In a wall-hung inverter an air duct of 1.5 mm sheet hangs on the wall, and the electronics box hangs on the duct. This bracket carries the box at its lower right. In mm: x forward from the duct's back, y right from the centreline, z up from the duct's underside.

- Duct back: inner face x 1.5; M4 studs at y 240, z 29 and 52.
- Box back: x 105; M4 threads at y 218, z 29 and 57, screwed from behind through holes in the duct's back.
- Duct floor: top z 1.5; two M6 screws for a foot come up at y 262, x 24.5 and 64.5, and need threads.
- Keep clear of: a floor lip, 19 high, from x 102; a partition from z 79, with a lip down to z 63 on the duct's back; a gusset from y 253, between z 28 and 48; the way, 11 wide, of a driver that comes through the duct's back to a screw in the floor lip at y 240, z 13.
- Load: 745 N down from the box, which other fixings keep from tilting.
- Outdoors, wet; 4,000 a year.

The load has to cross 103.5 mm from box to duct, so the core of the part is an upright web at y 229. I cut it from 4 mm 5052 sheet, fold it three times to an inside radius of 4 and powder coat it.

The two lips point opposite ways. The rear one turns outwards to the studs, the front one inwards to the box's threads, so a driver from behind passes beside the rear lip. Both lips start at z 21, and the web steps up there to clear the floor lip. The lips' holes end only 2.75 mm from the bends, which would pull them out of round, so they are drilled after folding.

The web is lowest at the rear, 39 mm. As the box cannot tilt, each end takes half the moment: 745 × 99.5 / 2 = 37.1 N·m. On 4 × 39² / 6 = 1,014 mm³ that is 37 MPa, under the sheet's yield of about 190. The lips bend more easily and need a proof load. They set the sheet's thickness: the upper stud, 31 mm above the rear lip's lower edge, pulls with 37.1 / 0.031 = 1,200 N at 9 mm from the web, and 10.8 N·m on 39 × 4² / 6 = 104 mm³ is about 104 MPa. The front lip, with 47 mm and a height of 55, comes to about 48 MPa. In 2 mm sheet the two would reach 470 and 220 MPa, and in 3 mm the rear one still 196, all over the yield.

Sheet this thick needs longer fittings. I ask the duct's designer for M4 × 12 studs and for M4 × 10 screws into the box, and the foot's designer for M6 × 16 screws at these two holes.

A foot, 45 mm wide, lies on the duct floor. Its two 8.7 mm holes take M6 clinch nuts for the screws from below.

The part in build123d (millimetres):

```python
"""Right brace. x is the brief's; y runs from the web's middle (the brief's y 229), z from 96 below the duct's underside."""

from build123d import *

THIN = 1.5
SHEET = 4  # also the bends' inside radius; in thinner sheet the rear lip would yield
CLEAR = {3: 3.4, 4: 4.5, 5: 5.5, 6: 6.6, 8: 8.4}  # clearance holes by thread
CLINCH = {4: (5.4, 7.9, 2), 5: (6.4, 8.7, 2), 6: (8.7, 11, 4)}  # clinch nuts: hole, body, height
BOX_LOW = 96
BACK_X = 105
BRACE_Y, BRACE_LIP, BRACE_HOLE, BRACE_R = 229, 21, 11, 3  # the web's middle; the lips' edges and holes from there
BRACE_LOW, BRACE_REAR_TOP, BRACE_FRONT_TOP = 117, 156, 172  # the lips' ends
BRACE_FOOT, BRACE_FOOT_XS, BRACE_STEP_X = 45, (10, 80), 90  # the step passes the duct's floor lip
BRACE_STUD_ZS, BRACE_SCREW_ZS = (125, 148), (125, 153)
FOOT_X = 94.5
FOOT_SCREW_Y, FOOT_SCREW_XS = 262, [FOOT_X + x for x in (-70, -30, 30, 70)]  # two through the duct's floor into a brace, two into the box


def bent(path, t, r):
    """The section of sheet t thick, bent to the inside radius r along the middle line path."""
    with BuildLine() as line:
        FilletPolyline(*path, radius=r + t / 2)
    skin = line.wire().offset_2d(t / 2, side=Side.LEFT, closed=False)
    other = line.wire().offset_2d(t / 2, side=Side.RIGHT, closed=False)
    ends = [Edge.make_line(p, min((other @ 0, other @ 1), key=lambda q: (q - p).length)) for p in (skin @ 0, skin @ 1)]
    section = Face(Wire([*skin.edges(), *other.edges(), *ends]))
    return section if section.normal_at().Z > 0 else -section


back, face, floor = THIN + SHEET / 2, BACK_X - SHEET / 2, BOX_LOW + THIN + SHEET / 2  # the middles of the lips and the foot
(heel, toe), fold = BRACE_FOOT_XS, 1.5 * SHEET
with BuildPart() as brace:
    with BuildSketch(Plane.XZ) as web:
        Polygon((back + fold, BRACE_REAR_TOP), (back + fold, BRACE_LOW), (heel, floor + fold), (toe, floor + fold), (BRACE_STEP_X, BRACE_LOW),
                (face - fold, BRACE_LOW), (face - fold, BRACE_FRONT_TOP), (BRACE_STEP_X, BRACE_FRONT_TOP), align=None)
        fillet(web.vertices().group_by(Axis.X)[-2], 2 * BRACE_R)
    extrude(amount=SHEET / 2, both=True)
    for x, s, top in ((back, 1, BRACE_REAR_TOP), (face, -1, BRACE_FRONT_TOP)):
        with BuildSketch(Plane.XY.offset(BRACE_LOW)):
            add(bent([(x + 1.5 * s * fold, 0), (x, 0), (x, s * BRACE_LIP)], SHEET, SHEET))
        extrude(amount=top - BRACE_LOW)
    with BuildSketch(Plane.YZ.offset(heel)):
        add(bent([(0, floor + 2 * fold), (0, floor), (BRACE_FOOT, floor)], SHEET, SHEET))
    extrude(amount=toe - heel)
    for y, across in ((-BRACE_LIP, Axis.X), (BRACE_LIP, Axis.X), (BRACE_FOOT, Axis.Z)):
        fillet(brace.edges().filter_by(across).filter_by_position(Axis.Y, y - 1, y + 1), BRACE_R)
    with BuildSketch(Plane.YZ):  # drilled after folding, as the bends are near
        with Locations(*[(BRACE_HOLE, z) for z in BRACE_STUD_ZS], *[(-BRACE_HOLE, z) for z in BRACE_SCREW_ZS]):
            Circle(CLEAR[4] / 2)
    extrude(amount=BACK_X, mode=Mode.SUBTRACT)
    with Locations(*[(x, FOOT_SCREW_Y - BRACE_Y, floor) for x in FOOT_SCREW_XS[:2]]):
        Hole(CLINCH[6][0] / 2, SHEET)

result = brace.part
```
